To level a row of press-brake punch holders, each one needs a sliding wedge between the ram's flat underside and the holder's block. The block's top is 150 mm long and 27 mm deep and slopes 3 in 100 along its length. At mid-travel the ram sits 18.5 mm above the middle of that slope. The wedge must slide 25 mm, with the screw eased, and then carry 150 kN acting 7 mm behind its front face without creeping. An M8 screw enters from the front, 8.5 mm above the slope at the wedge's mid-length, and reaches 16.4 mm in. Each holder has 225 mm of ram length. We make 2,000 a year, used in oil mist.

Length comes first: 150 mm of block plus 25 mm of travel makes 175 mm, so the block stays covered at both ends but for the edge chamfers. The slope turns that travel into 0.75 mm of height. It also locks itself, since 150 kN x 0.03 = 4.5 kN of side push meets 15 kN of friction at a coefficient of 0.1.

With the force 5.5 mm behind the chamfered front edge, the pressure spreads over about 16.5 mm of depth and peaks at 2 x 150 kN / (16.5 x 150 mm) = 121 N/mm². Milled 42CrMo4, hardened to 34 HRC, carries that and resists bruising when the wedge is tapped along. Both load faces are ground, the sloping one on an angled fixture. Chamfers of 1.5 mm keep knocked edges from standing proud of the ground faces.

The part in CadQuery (millimetres):

```python
"""Wedge."""

import cadquery as cq

LENGTH = 150
BODY_T = 27
SLOPE = 3 / 100
WEDGE_TRAVEL = 25
WEDGE_L = LENGTH + WEDGE_TRAVEL
WEDGE_T, WEDGE_EDGE = 18.5, 1.5  # thickness at mid length, chamfer
WEDGE_HOLE_H = 8.5  # above the slope
WEDGE_THREAD = 8

half = WEDGE_L / 2
wedge = (
    cq.Workplane("XZ")
    .polyline([(-half, -half * SLOPE), (half, half * SLOPE), (half, WEDGE_T), (-half, WEDGE_T)])
    .close()
    .extrude(BODY_T)
    .edges("|Y")
    .chamfer(WEDGE_EDGE)
    .faces("<Y or >Y")
    .edges()
    .chamfer(WEDGE_EDGE)
    .faces("<Y")
    .workplane(origin=(0, 0, WEDGE_HOLE_H))
    .hole(WEDGE_THREAD)
)

result = wedge
```
